Design the left foot's shell for a walking toy robot on smooth floors, 100,000 a year. Datum: floor level under the ankle; x outward, y backward, z up.

- A steel sole frame carries rollers inside it: 25.4 mm wide, y = -33.5 to 30, underside at z = 1. Its cheeks' top edge is at z = 23.2, with a notch 2.4 mm deep at y = 6, narrowing from 2.6 to 1.4 mm. Axle heads stand out 0.7 mm on the inner side, points 2.1 mm on the outer.
- Two 2.5 mm ankle pins run along x at z = 20, y = 0 and 12.5, through shell and frame; the front one also carries the leg, the rear one a link.
- The shin, 23 mm wide and from y = -13 to 17.5, tilts 5.7° each way about the front pin. Round that pin a pad on each side makes it 23.9 mm wide, and it enters the foot from above.
- Two loose pawls pivot at z = 15.55, y = -15 and 25, pointing forward. They must not fall over when the toy is upturned.

The other foot slides past; keep 1 mm from x = -17. Hands push the foot with 20 N.

The frame carries the rollers, so the shell has to cover it, locate it and hold the ankle pins. I mould it in ABS with 1.5 mm walls, 2.5 mm at the raised toe cap, open at the bottom. Only the ankle holes need side slides.

The inner face lies at x = -15.5, which leaves 1.5 mm to the middle plane. The top opening is 24.2 mm wide and runs from y = -15.5 to 20, so the tilting shin clears it.

Inside, ribs at y = -7 and 6 centre the frame with about 0.1 mm on each side at its top. Seats at y = -4 and 18 stop it at z = 23.2, and a rib in the notch keys it lengthwise.

The pins enter from outside. Each grips a 2.46 mm hole in a boss 2.8 mm deep, its head bearing on a 4.7 mm seat, and runs through 2.6 mm in the inner wall.

Two cross ribs at z = 16.9, 3.8 mm ahead of the pawls' pivots, stop the pawls at about 49°, so they fall back into place.

The model, in CadQuery:

```python
"""Left foot."""

from math import radians, tan
import cadquery as cq

DRAFT, RIB_DRAFT = 1.0, 0.6
PLAY = 0.2  # running clearance of moulded parts
GLUE = 0.05  # gap between the centring ribs' roots and the sole frame
ANKLE_Z = 20
MODULE = 0.5
PINION = (10, 0.3)
MIDDLE_WHEEL = (40, -0.3)


def pitch_r(gear):
    return MODULE * gear[0] / 2


LINK_OFFSET = pitch_r(PINION) + pitch_r(MIDDLE_WHEEL)  # from the front ankle pin to the rear one
SHIN_FRONT = -13
FOOT_SIDES = (-15.5, 21)
FOOT_OUTER_DRAFT = 5
FOOT_WALL = 1.5
FOOT_EDGE_R = 2.6
SOLE_Z, FOOT_TOP, TOE_Y, HEEL_Y = 1, 26, -38, 33.5
TOE_PROFILE, TOE_R, HEEL_R = [(-36.5, 14), (-25, FOOT_TOP - 1)], 10, 5
TOE_CAP_W, TOE_CAP_H, TOE_GROOVE_W, TOE_GROOVE_XS = 23, 1.0, 1.2, (-5.5, 0, 5.5)
FOOT_MOUTH = (24.2, -15.5, 20)  # width, front and back of the opening for the shin
FOOT_RIB_YS, FOOT_RIB_T, FOOT_RIB_Z = (-7, 6), 1.2, 8
FRAME_T = 0.6
FRAME_IN = 24.2
FRAME_TOP = 23.2
FRAME_SEAT_YS = (-4, 18)
FRAME_NOTCH_H = 2.4
ROLLER_YS = (-24, 16)
PAWL_BACK = 9
PAWL_STOP_AHEAD, PAWL_STOP_W, PAWL_STOP_Z = 3.8, 17, 16.9  # a rib over each pawl keeps it from falling over when the toy is upturned
PIN_HEAD_OUT = 0.8
ANKLE_PIN_D = 2.5
ANKLE_PRESS = 2.46
ANKLE_BOSS_D = 5.4


def about(middle, size):
    return middle - size / 2, middle + size / 2


def block(xs, ys, z0, z1, draft):
    """A rectangle between two x and two y at z0, drawn to z1, up or down, with draft."""
    solid = (
        cq.Workplane("XY", origin=(sum(xs) / 2, sum(ys) / 2, z0))
        .rect(abs(xs[1] - xs[0]), abs(ys[1] - ys[0]))
        .extrude(abs(z1 - z0), taper=draft)
    )
    return solid if z1 > z0 else solid.mirror("XY", (0, 0, z0))


ANKLE_YS = (0, LINK_OFFSET)
FRAME_HALF = FRAME_IN / 2 + FRAME_T
ANKLE_HEAD_X = FOOT_SIDES[1] - (ANKLE_Z - SOLE_Z) * tan(radians(FOOT_OUTER_DRAFT)) - 0.2


def foot_profile(inset, half_width):
    """The side view of the foot, inset and extruded to both sides."""
    (y1, z1), (y2, z2) = TOE_PROFILE
    low, lean = SOLE_Z - 6, tan(radians(2))
    corners = [  # y, z, radius
        (TOE_Y + (y1 - TOE_Y) * (low - SOLE_Z) / (z1 - SOLE_Z), low, 0),
        (HEEL_Y + 6 * lean, low, 0),
        (HEEL_Y - FOOT_TOP * lean, FOOT_TOP, HEEL_R),
        (SHIN_FRONT, FOOT_TOP, 30),
        (y2, z2, TOE_R),
        (y1, z1, TOE_R),
    ]
    face = cq.Face.makeFromWires(cq.Wire.makePolygon([cq.Vector(0, y, z) for y, z, _ in corners], close=True))
    for y, z, r in corners:
        if r:
            corner = min(face.Vertices(), key=lambda v: (v.Center() - cq.Vector(0, y, z)).Length)
            face = face.fillet2D(r, [corner])
    wire = face.outerWire()
    if inset:
        wire = wire.offset2D(-inset, "intersection")[0]
    return cq.Workplane("YZ").newObject([wire]).toPending().extrude(half_width, both=True)


def foot_body(wall=0):
    """The solid left foot, or what lies a wall's thickness inside it."""
    start, top, (inner, outer) = SOLE_Z - bool(wall), FOOT_TOP + 3, FOOT_SIDES

    def lean(z, draft):
        return wall + (z - SOLE_Z) * tan(radians(draft))

    front_view = (
        cq.Workplane("XZ")
        .polyline([
            (inner + lean(start, DRAFT), start),
            (outer - lean(start, FOOT_OUTER_DRAFT), start),
            (outer - lean(top, FOOT_OUTER_DRAFT), top),
            (inner + lean(top, DRAFT), top),
        ])
        .close()
        .extrude(2 * HEEL_Y, both=True)
    )
    return (
        foot_profile(wall, outer + 5)
        .intersect(front_view)
        .edges()
        .filter(lambda e: e.BoundingBox().zmax > start + 0.1 and e.BoundingBox().xlen < 10)
        .fillet(FOOT_EDGE_R - wall)
    )


def ankle_bores(x0, x1, d):
    return (
        cq.Workplane("YZ", origin=(x0, 0, ANKLE_Z))
        .pushPoints([(y, 0) for y in ANKLE_YS])
        .circle(d / 2)
        .extrude(x1 - x0)
    )


cap = foot_profile(-TOE_CAP_H, TOE_CAP_W / 2).intersect(
    block(about(0, TOE_CAP_W), (TOE_Y - 4, FOOT_MOUTH[1] - 1.5), SOLE_Z, FOOT_TOP + 3, RIB_DRAFT)
)
for x in TOE_GROOVE_XS:
    cap = cap.cut(block(about(x, TOE_GROOVE_W + 0.4), (TOE_Y - 4, FOOT_MOUTH[1] - 4), FOOT_TOP + 3, SOLE_Z + 3, RIB_DRAFT))

# they centre, seat and key the sole frame, carry the ankle pins and stop the pawls
ribs = cq.Workplane("XY")
for y in FOOT_RIB_YS:
    for s in (-1, 1):
        ribs = ribs.union(block((s * (FRAME_HALF + GLUE), s * 2 * FRAME_HALF), about(y, FOOT_RIB_T + 0.3), FOOT_TOP, FOOT_RIB_Z, RIB_DRAFT))
for y, z in (*((y, FRAME_TOP) for y in FRAME_SEAT_YS), (FOOT_RIB_YS[1], FRAME_TOP - FRAME_NOTCH_H + 2 * PLAY)):
    for s in (-1, 1):
        ribs = ribs.union(block((s * (FRAME_IN / 2 - PLAY), s * (FRAME_HALF + 2)), about(y, FOOT_RIB_T + 0.3), FOOT_TOP, z, RIB_DRAFT))
for y in ANKLE_YS:
    ribs = ribs.union(block((ANKLE_HEAD_X - 2.8, FOOT_SIDES[1]), about(y, ANKLE_BOSS_D), FOOT_TOP, ANKLE_Z - 3, RIB_DRAFT))
for y in ROLLER_YS:
    ribs = ribs.union(block(about(0, PAWL_STOP_W), about(y + PAWL_BACK - PAWL_STOP_AHEAD, FOOT_RIB_T + 0.3), FOOT_TOP, PAWL_STOP_Z, RIB_DRAFT))
ribs = ribs.intersect(foot_body(FOOT_WALL / 2))

mouth = block(about(0, FOOT_MOUTH[0]), FOOT_MOUTH[1:], FOOT_TOP - 3, FOOT_TOP + 2, 0).edges("|Z").fillet(2)

foot = (
    foot_body()
    .union(cap)
    .cut(foot_body(FOOT_WALL))
    .union(ribs)
    .cut(mouth)
    # a snug hole in the inner wall, a pressed one with a seat in the outer
    .cut(ankle_bores(FOOT_SIDES[0] - 2, FOOT_SIDES[0] + 2.4, ANKLE_PIN_D + PLAY / 2))
    .cut(ankle_bores(ANKLE_HEAD_X - 4, FOOT_SIDES[1] + 2, ANKLE_PRESS))
    .cut(ankle_bores(ANKLE_HEAD_X, FOOT_SIDES[1] + 2, ANKLE_PIN_D + 2 * PIN_HEAD_OUT + 0.6))
)

result = foot
```
